- Rotary throttle that sets a prosthetic knee's oil resistance, from free swing to nearly blocked, in 110 degrees of turn.
- Datum: the valve block's top face. A hardened sleeve with a 5 mm bore runs from 18 mm below it to 3.8 mm above.
- Two opposed 2.5 mm ports enter the sleeve 11 mm below the datum, at up to 200 bar.
- Oil leaves at the sleeve's foot, into a space 9 mm wide and 3 mm high, at 6 to 12 bar.
- An O-ring in the sleeve seals from 0.8 to 2.3 mm below the datum. It must see only the low pressure.
- A 2 mm cross pin, 2.5 mm above the datum, takes the drive and meets the end stops.
- Drive torque: 0.015 N·m. Room above: 8.5 mm wide, to 5.2 mm.
- 4,000 a year, two per knee.

With 0.015 N·m to turn it, the spool must not be pushed sideways. Each port presses with 20 MPa × 4.9 mm² = 98 N, and as both the ports and the spool's features are opposed, the forces cancel.

Two notches, 2 mm wide, lead from the ports to the foot. They leave the ports after 54 degrees. Two tapering slits, 0.4 mm wide, then meter the rest finely.

A groove 4 to 5.5 mm below the datum joins the notches. Oil that leaks upwards drains there, so the O-ring sees only return pressure. Above it the land is smooth.

The land is 4.978 mm, 0.022 mm under the bore, which limits leakage. A 6.2 mm foot flange rests against the sleeve's end, where return pressure holds it. The spool is therefore inserted from below.

It is turned, slit, notched and drilled in stainless 420, then hardened and ground, as the fit must last. The wheel runs out in an undercut next to the flange, 0.5 mm wide and 0.2 mm deep. A grinding wheel cannot leave a sharp corner, and with only 0.011 mm of play a side, the radius left there would ride on the edge of the sleeve's bore, hold the flange off and add friction.

The part in OpenSCAD (millimetres):

```openscad
// Valve spool.

$fn = 96;

BLOCK_TOP = 50;
PRESSURE_X = 39;
SPOOL_D = 5;
SPOOL_PLAY = 0.022;
SLEEVE_L = 18;
PORT_Z = PRESSURE_X - BLOCK_TOP;
SPOOL_FOOT = -SLEEVE_L - 0.02;  // the reservoir's pressure holds its foot against the sleeve
SPOOL_TOP = 4.7;
STEM_D = 4.2;
BODY_D = SPOOL_D - SPOOL_PLAY;

// Grooves: [d, z, width]
SPOOL_DRAIN = [4, -5.5, 1.5];  // the notches run up into it, so oil that leaks from the ports goes to the reservoir before it reaches the seal
SPOOL_UNDERCUT = [BODY_D - 0.4, SPOOL_FOOT, 0.5];  // the grinding wheel runs out here, so no radius holds the flange off the sleeve

// Turned profile: [d, z]
SPOOL = [
    [6.2, SPOOL_FOOT - 1.2],
    [6.2, SPOOL_FOOT],
    each groove(SPOOL_UNDERCUT, BODY_D),
    each groove(SPOOL_DRAIN, BODY_D),
    [BODY_D, 0],
    [STEM_D, 1.2],
    [STEM_D, SPOOL_TOP - 0.3],
    [STEM_D - 0.6, SPOOL_TOP]
];

NOTCH_W = 2;
NOTCH_FLOOR = 0.8;
NOTCH_TOP = SPOOL_DRAIN[1];
METER_W = 0.4;
METER_END = 70;
METER_OFFSET = 0.65;
STOP_PIN_D = 2;
STOP_PIN_Z = 2.5;

// Corners of a groove in a shaft of diameter d, from the bottom up.
function groove(g, d) = [
    [d, g[1]],
    [g[0], g[1]],
    [g[0], g[1] + g[2]],
    [d, g[1] + g[2]]
];

// Centre of the arc that is a metering slit's floor.
function meter_centre() =
    let (angle = METER_END + acos(METER_OFFSET / SPOOL_D))
    METER_OFFSET * [cos(angle), -sin(angle)];

module turn(profile) {
    rotate_extrude()
        polygon([
            [0, profile[0][1]],
            for (p = profile) [p[0] / 2, p[1]],
            [0, profile[len(profile) - 1][1]]
        ]);
}

// Open at the foot, with a round end at the drain groove.
module notch() {
    hull()
        for (z = [SPOOL[0][1] - NOTCH_W, NOTCH_TOP])
            translate([NOTCH_FLOOR, 0, z])
                rotate([0, 90, 0])
                    cylinder(d = NOTCH_W, h = SPOOL_D);
}

module metering_slit() {
    translate([0, 0, PORT_Z])
        linear_extrude(height = METER_W, center = true)
            difference() {
                translate([0, -SPOOL_D])
                    square(SPOOL_D);
                translate(meter_centre())
                    circle(d = SPOOL_D);
            }
}

module stop_pin_bore() {
    translate([0, 0, STOP_PIN_Z])
        rotate([0, 90, 0])
            cylinder(d = STOP_PIN_D, h = SPOOL_D + 1, center = true);
}

difference() {
    turn(SPOOL);
    for (a = [0, 180])
        rotate([0, 0, a]) {
            notch();
            metering_slit();
        }
    stop_pin_bore();
}
```
